- Lies between a strain-wave reducer and the housing in a robot's wrist joint, and carries the motor shaft's front bearing.
- Datum: the reducer's rear face; the housing's seat is 9 mm behind it. Both locate on Ø90.
- Twelve M3 screws on Ø82 pass from the reducer into the housing.
- The reducer's rear bore is Ø48. Grease inside it must not reach the motor.
- Bearing: 42 outside, 7 wide, from 1 mm in front of the datum to 6 mm behind it. A 3 mm retaining ring, Ø62, clamps it with four M3 screws on Ø52 and may not stand beyond the housing's seat.
- Load: 107 Nm peak through the screwed faces; 110 N thrust on the bearing.
- 600 a year.

The bearing's seat, the hub and the rim must run true to each other, so I turn the plate from 6061-T6 and drill it in a jig.

A 6 mm hub enters the reducer's bore and carries an O-ring in a groove 2.7 wide and 1.5 deep. The groove ends 0.5 mm before the bearing's seat begins. Under it the wall is 3.5 mm; over the seat only 1.5 mm would remain. The thinnest metal is the 1.6 mm from the groove's corner to the seat's, and 110 N puts only 0.5 MPa on it. The retaining ring's screws load it far more, so I tighten them to 0.6 Nm, about 1 kN each: 4 kN puts 19 MPa on it, or about 150 MPa with the bending, and 6061-T6 yields at 240 MPa.

A lip 2 mm high stops the bearing. The recess for the retaining ring is 3.2 mm deep, so the bearing stands 0.2 mm proud and is clamped first. Its four M3 threads run right through the 5.8 mm left there. They lie outside the O-ring and open no way for grease.

Torque passes by friction. 107 Nm on Ø82 is 217 N a screw, which needs about 1.5 kN of clamping each at a friction of 0.15.

CAD program (OpenSCAD, mm):

```openscad
// Small adapter plate. The datum, the reducer's rear face, lies at z = 37, and the housing's seat toward +z.

$fn = 96;
eps = 0.01;

// strain-wave unit, size 20
gear_r = 45;
gear_end = 37;
spline_r = 26;
ring_screws = 12;
ring_screw_r = 41;
ring_screw_clear = 3.4;

// motor, shaft and bearings
adapter_end = 46;
bearing = [30, 42, 7];  // 6806: bore, outer diameter, width

fit = 0.04;
hub_l = 6;  // length of the hub that enters the reducer
o_ring_groove = [2.7, 1.5];  // width and depth of the groove, for a cord of 2
retainer_t = 3;
retainer_w = 10;
retainer_nip = 0.2;
retainer_screws = 4;
retainer_screw = [3, 6];  // thread and its depth; runs through the plate

front_z = adapter_end - retainer_t - bearing[2];
adapter_groove = gear_end - hub_l + 1.8;

seat = bearing[1] / 2;
hub = spline_r - 2 - fit / 2;
low = gear_end - hub_l;
rim = gear_r - fit / 2;
recess = seat + retainer_w + 0.3;
ledge = adapter_end - retainer_t - retainer_nip;
groove_root = spline_r - 2 - o_ring_groove[1];
retainer_screw_r = (bearing[1] + retainer_w) / 2;

function xy(p) = [p[0], p[1]];

// Corners [u, v] or [u, v, chamfer], with the chamfers cut.
function chamfered(points) = let (n = len(points)) [
    for (i = [0 : n - 1])
        let (here = points[i], before = points[(i + n - 1) % n], after = points[(i + 1) % n])
        each len(here) == 2 ? [here] : [
            for (other = [before, after])
                let (way = xy(other) - xy(here))
                xy(here) + way * here[2] / norm(way)
        ]
];

module adapter_profile() {
    polygon(chamfered([
        [seat - 2, low, 0.5],
        [hub, low, 0.6],
        // groove in the hub
        [hub, adapter_groove],
        [groove_root, adapter_groove],
        [groove_root, adapter_groove + o_ring_groove[0]],
        [hub, adapter_groove + o_ring_groove[0]],
        [hub, gear_end],
        [rim, gear_end, 0.5],
        [rim, adapter_end, 0.8],
        [recess, adapter_end, 0.3],
        [recess, ledge],
        [seat, ledge, 0.5],
        [seat, front_z],
        [seat - 2, front_z]
    ]));
}

// Holes on a circle, from z = top downward.
module drill(radius, count, start, top, d, depth) {
    for (k = [0 : count - 1])
        rotate([0, 0, start + 360 * k / count])
            translate([radius, 0, top - depth])
                cylinder(d = d, h = depth + eps);
}

// Lies between flexspline and housing, and holds the front rotor bearing and the grease seal
module adapter_plate() {
    difference() {
        rotate_extrude($fn = 240) adapter_profile();
        drill(ring_screw_r, ring_screws, 180 / ring_screws, adapter_end,
              ring_screw_clear, adapter_end - gear_end + eps);
        drill(retainer_screw_r, retainer_screws, 0, ledge,
              retainer_screw[0], retainer_screw[1]);
    }
}

adapter_plate();
```
